- Lid over the engine in the deck of a container vehicle, opened for service by two people.
- The opening in the 12 mm deck is 526 × 1,006 mm with 63 mm corners. A ledge is welded under the deck, and inside it 430 × 910 mm stays free.
- The ledge has six M10 threads: 238 mm either side of the middle, at −400, 0 and 400 along the length.
- Two bought handles are welded in. Each is a dish of 150 × 100 mm with 15 mm corners, 24 deep.
- People walk on it: 1.5 kN anywhere. Nothing may stand proud.
- Rain and salt air.
- 30 a year.

To lie flush on the ledge the lid must be as thick as the deck, so it is 12 mm S355. A person in the middle causes only about 16 MPa over the 430 mm span, so it needs no ribs.

It is laser cut to 520 × 1,000 mm with 60 mm corners, which leaves a 3 mm gap all round. The six holes are drilled 11 mm and countersunk in a jig, so the M10 heads lie flush with the surface.

The handles sit in two cut-outs 380 mm either side of the middle. Their dishes hang 12 mm below the lid, and there they still clear the ledge by 25 mm. One at each end suits two people, as the lid weighs about 48 kg with its handles. The cut-outs are 151 × 101 mm with 15.5 mm corners, as the dishes' own 150 × 100 mm would leave no play to drop them in. The weld closes the gap of 0.5 mm all round.

The outer edges are broken by 0.5 mm on both faces, for hands and for paint.

CAD program (CadQuery, mm):

```python
"""Hatch."""

import cadquery as cq

DECK_T = 12
HATCH_W = 520
HATCH_L = 1000
HATCH_R = 60
HATCH_SCREWS = [(x, y) for x in (-238, 238) for y in (-400, 0, 400)]
HANDLE_W = 150
HANDLE_L = 100
HANDLE_Y = 380
HANDLE_PLAY = 0.5  # all round, to drop a dish in; the weld closes it
EDGE_BREAK = 0.5  # cut edges that a hand meets are ground to a chamfer before they are painted
CLEAR = {4: 4.5, 6: 6.6, 8: 9, 10: 11, 12: 13.5, 16: 17.5, 20: 22}

hatch = (
    cq.Workplane("XY")
    .box(HATCH_W, HATCH_L, DECK_T, centered=(True, True, False))
    .edges("|Z")
    .fillet(HATCH_R)
    .faces("<Z or >Z")
    .edges()
    .chamfer(EDGE_BREAK)
)

window = (
    cq.Workplane("XY")
    .box(HANDLE_W + 2 * HANDLE_PLAY, HANDLE_L + 2 * HANDLE_PLAY, DECK_T, centered=(True, True, False))
    .edges("|Z")
    .fillet(15 + HANDLE_PLAY)
)
for y in (-HANDLE_Y, HANDLE_Y):
    hatch = hatch.cut(window.translate((0, y, 0)))

result = (
    hatch.faces(">Z")
    .workplane(origin=(0, 0, DECK_T))
    .pushPoints(HATCH_SCREWS)
    .cskHole(CLEAR[10], 2 * 11.2, 90)
)
```
